The pool robot's supply cable, 6.5 mm across, leaves through the front wall and must turn upward without kinking. Design the piece that guides it there.

Datum: the centre of an upright slot in the wall's outer face. The slot is 21.2 mm wide and 32.2 mm high with round ends, in a wall 2.6 mm thick. Just inside the wall a fork 3 mm thick drops from above; its prongs stand 16.2 mm apart, and it must lock your part in place. A clamp further in takes the cable's pull, so yours sees only bending and swinging.

The cable should rise 31 mm ahead of the wall, leaning 15 degrees outboard. Stay within 45 mm of the wall, because the tracks end there. The part reaches us already on the cable. It lives in chlorinated water and sun. We need 30,000 a year.

The cable has to bend gradually and the wall fixing must lock without screws, so one soft TPE moulding does both jobs.

The upright is 22 mm across, 76 mm high above the turn and slightly slimmer toward its tip. Its bore is 7.1 mm, which lets the 6.5 mm cable slide as it flexes. Three pairs of notches, 4.5 mm high and staggered from side to side, are each cut in from one side, so the upright bends more easily than a full round.

A hollow leg with 2.4 mm walls leads back to the hull. There the section steps. A flange 2 mm larger all round than the slot's filling rests on the outside, and a 21 mm wide body fills the slot. Behind it comes a neck 16 mm wide and 3.3 mm long for the 3 mm fork, then a full-width head. With the fork in the neck, the head can't pull out.

Cores from the top and from the leg's open end form the two bores, which meet at the turn. If they met in a square edge on the inside of the cable's bend, the cable's middle could turn between that edge and the leg's floor on a radius of 21 mm at most. A flexible cable that lies still wants four diameters, 26 mm, so the turn would be 5 mm too tight. The lowest 10 mm of the upright's bore, just above the leg's bore, therefore flare toward the leg, by 2.5 mm at the edge, which makes room for a radius of 28 mm. The soft TPE stretches off that core.

The part in FreeCAD (millimetres):

```python
"""Cable boot. Comes on the cable, behind the plug. Upright about z, which in the robot leans 15 degrees outboard, toward -x. The origin is at the turn: 31 mm ahead of the wall, 3 mm below the slot's centre and 0.7 mm inboard of it. Its leg toward +y fills the hull's slot, and the clamp's fork locks its neck."""

import FreeCAD as App
import Part
from FreeCAD import Vector

DOWN = Vector(0, 0, -1)
HULL_END = 170
BOOT_AT, BOOT_LEAN, BOOT_HIGH, CABLE_D = Vector(-119, -201, 104), 15, 76, 6.5
PORT_AT, PORT_R, PORT_LONG, PORT_NECK = (-119.7, 107), 10.5, 11, 8  # the boot's slot in the front wall, which passes the plug
FORK_Y, FORK_T = -167.5, 3


def pad(x0, x1, y0, y1, z0, z1, r, way):
    """A rib, pad or pocket between those limits, with its edges along way rounded."""
    box = Part.makeBox(x1 - x0, y1 - y0, z1 - z0, Vector(x0, y0, z0))
    edges = [e for e in box.Edges if abs((e.Vertexes[1].Point - e.Vertexes[0].Point).dot(way)) > 0.1]
    return box.makeFillet(r, edges)


def through(at, d, long, way):
    return Part.makeCylinder(d / 2, long, at, way)


def boot_place():
    return App.Placement(BOOT_AT, App.Rotation(Vector(0, 1, 0), -BOOT_LEAN))


def boot_leg(grown, start, end):
    return pad(-6.5 - grown, 6.5 + grown, start, end, -9 - grown, 15 + grown, 6 + grown, Vector(0, 1, 0))


def port(r, start, end):
    """The boot's upright slot in the front wall, between two y."""
    x, z = PORT_AT
    low, high = z - PORT_LONG / 2, z + PORT_LONG / 2
    a, b = Vector(x + r, start, low), Vector(x + r, start, high)
    c, d = Vector(x - r, start, high), Vector(x - r, start, low)
    outline = Part.Wire([
        Part.LineSegment(a, b).toShape(),
        Part.Arc(b, Vector(x, start, high + r), c).toShape(),
        Part.LineSegment(c, d).toShape(),
        Part.Arc(d, Vector(x, start, low - r), a).toShape(),
    ])
    return Part.Face(outline).extrude(Vector(0, end - start, 0))


face, neck = -HULL_END - 0.5, FORK_Y + FORK_T + 0.2

points = [(11, 4), (11, 22), (9.8, BOOT_HIGH - 1), (8.8, BOOT_HIGH), (0, BOOT_HIGH), (0, -11)]
sides = Part.makePolygon([Vector(x, 0, z) for x, z in points])
bottom = Part.Arc(Vector(0, 0, -11), Vector(7.8, 0, -6.5), Vector(11, 0, 4)).toShape()
boot = Part.Face(Part.Wire(sides.Edges + [bottom])).revolve(Vector(0, 0, 0), Vector(0, 0, 1), 360)

ports = [
    port(PORT_R + 2, face - 3, face),
    port(PORT_R, face, FORK_Y - 0.1),
    port(PORT_NECK, FORK_Y - 0.1, neck),
    port(PORT_R, neck, neck + 4.5),
]
to_boot = boot_place().inverse().toMatrix()
boot = boot.multiFuse([boot_leg(0, 2, face - BOOT_AT.y)] + [p.transformed(to_boot) for p in ports]).removeSplitter()

for k in range(3):  # notches that let it bend
    for s in (1, -1):
        z = 27 + 15 * k + 2 * s
        boot = boot.cut(pad(-15, 15, min(s * 3, s * 14), max(s * 3, s * 14), z, z + 4.5, 2, Vector(1, 0, 0)))
boot = boot.cut(through(Vector(0, 0, BOOT_HIGH), CABLE_D + 0.6, BOOT_HIGH - 5, DOWN))
boot = boot.cut(through(Vector(0, 0, 22.6), CABLE_D + 0.5, 16, Vector(0, 0.25, -1)))  # flares the bore toward the leg, for the cable's bend
boot = boot.cut(boot_leg(-2.4, -6, 50))

result = boot.removeSplitter()
Part.show(result)
```
